- 480 needed a year, one under each corner of a 200 kg machine cabinet.
- It takes a levelling foot and a castor, and passes their load into the frame.
- Datum: the cabinet's outer corner, x along the front or rear, y inward.
- Above it: a 40 mm square post centred at (21.5, 21.5), and a 40 mm rail from x = 41.5 onward at y = 1.5 to 41.5, with a second one from y = 41.5 onward at x = 1.5 to 41.5. All are steel and stand on its top face.
- Levelling foot: M16 screw on the post's axis.
- Castor: centre at (140, 52), top plate 67 mm in x and 77 mm in y, four M6 screws at 45 mm in x and 56 mm in y. The wheel trails 25 mm and swivels.
- Load: 1 kN on either the foot or the castor.
- Left and right corners are mirror images.

One plate has to hold two threaded supports and be welded to post and rail. I laser cut it from 10 mm S235, 216 x 100 mm, then drill and tap it: M16 at (21.5, 21.5), and four M6 at 22.5 and 28 mm either side of (140, 52). The 100 mm width covers the castor's top plate, which ends at y = 90.5.

All threads go right through, and the plate has no top or bottom. Turned over, it fits the opposite hand, so one part serves all four corners.

The worst bending comes with the castor swivelled inward. Its wheel then stands at y = 77, 35.5 mm past the rail. 1,000 N x 35.5 mm on 100 mm of plate length gives 35,500 / 1,667 = 21 MPa. The thickness also gives the M6 screws a full thread. The plate is welded in and coated with the cabinet.

The model, in build123d:

```python
"""Foot plate. Its origin is the cabinet's corner, half way up the plate."""

from build123d import *

CAB_W, CAB_D = 750, 720
SKIN = 1.5  # sheet
TUBE = 40
FOOT_PLATE_L = 216
FOOT_PLATE_W = 100
FOOT_PLATE_T = 10
FRAME_Y = (SKIN + TUBE / 2, CAB_D - SKIN - TUBE / 2)
CASTOR_X = 235
CASTOR_Y = 52
CASTOR_HOLES = (56, 45)
HANG = (Align.CENTER, Align.CENTER, Align.MAX)
SIDES = (-1, 1)


def corners(a, b, x=0, y=0):
    return [(x + sx * a / 2, y + sy * b / 2) for sx in SIDES for sy in SIDES]


def holes(plane, points, d, depth=None):
    with Locations(plane), Locations(*points):
        if depth:
            Cylinder(d / 2, depth, align=HANG, mode=Mode.SUBTRACT)
        else:
            Hole(d / 2)


def block(x, y, z, mode=Mode.ADD):
    """A box between two values of x, of y and of z."""
    with Locations((sum(x) / 2, sum(y) / 2, sum(z) / 2)):
        Box(abs(x[1] - x[0]), abs(y[1] - y[0]), abs(z[1] - z[0]), mode=mode)


def about(size):
    return -size / 2, size / 2


with BuildPart() as plate:
    block((0, FOOT_PLATE_L), (0, FOOT_PLATE_W), about(FOOT_PLATE_T))
    holes(Plane.XY, [(FRAME_Y[0], FRAME_Y[0])], 16)
    holes(Plane.XY, corners(*CASTOR_HOLES[::-1], CAB_W / 2 - CASTOR_X, CASTOR_Y), 6)

result = plate.part
```
